Each jaw of a log grapple is pushed by a hydraulic cylinder through a 30 mm pin. In the wider jaw the two side plates stand far apart, and something has to fill the space between each plate and the cylinder's eye. Datum: the jaw's middle plane.

- Jaw plates: inner faces at ±66 mm, 15 mm thick, wear steel, with 30 mm bores. Each has 43 mm of flat round the pin's centre, but for an M8 thread 31 mm from it.
- Cylinder's eye: 35 mm thick, centred, 50 mm across. It needs 1 mm free on each side.
- Load: 39 kN from the cylinder, square to the pin, when a log forces the jaw.
- The pin must not bend over the whole gap, and it must slide out for service.
- Dirt, bark and blows.
- Two per grapple, 80 a year.

Over the bare 132 mm gap, 39 kN, spread over the 35 mm eye, would bend the pin with 39,000 × (132 / 4 − 35 / 8) = 1.12 kN·m, or 421 MPa in a 30 mm bar. The spacer must therefore support the pin and not just fill space.

It is a thick sleeve of S355, turned from tube, welded to the jaw plate and reamed in line with the plate's bore. Its length is 66 − 17.5 − 1 = 47.5 mm. The pin's free span falls to 37 mm and its bending stress to about 72 MPa.

The sleeve now carries half the load as a stub on the plate: 19.5 kN × 47.5 mm = 926 N·m. With 48 mm outside and 30 inside, its modulus is 9,200 mm³, so it sees about 101 MPa. That diameter stays 3 mm clear of the plate's M8 thread and leaves 19 mm of flat elsewhere for the fillet. Chamfers of 1 mm lead the pin in.

The part in FreeCAD (millimetres):

```python
"""Wide spacer. z runs along the pin, outward: z = 0 is the end beside the cylinder's eye, 18.5 mm from the jaw's middle plane, and the other end meets the jaw plate."""

import FreeCAD as App
import Part
from FreeCAD import Vector

LEAD_IN = 1
EYE_GAP = 1
WIDE_JAW_Y = 66
JAW_SPACER_D = 48
SMALL_EYE_T = 35
SMALL_LUG_Y = SMALL_EYE_T / 2 + EYE_GAP
WIDE_JAW_PIN_D = 30


def sleeve(outer, inner, z, length, edge=LEAD_IN):
    base = Vector(0, 0, z)
    tube = Part.makeCylinder(outer / 2, length, base).cut(Part.makeCylinder(inner / 2, length, base))
    rims = [e for e in tube.Edges if isinstance(e.Curve, Part.Circle)]
    return tube.makeChamfer(edge, rims)


result = sleeve(JAW_SPACER_D, WIDE_JAW_PIN_D, 0, WIDE_JAW_Y - SMALL_LUG_Y)
Part.show(result)
```
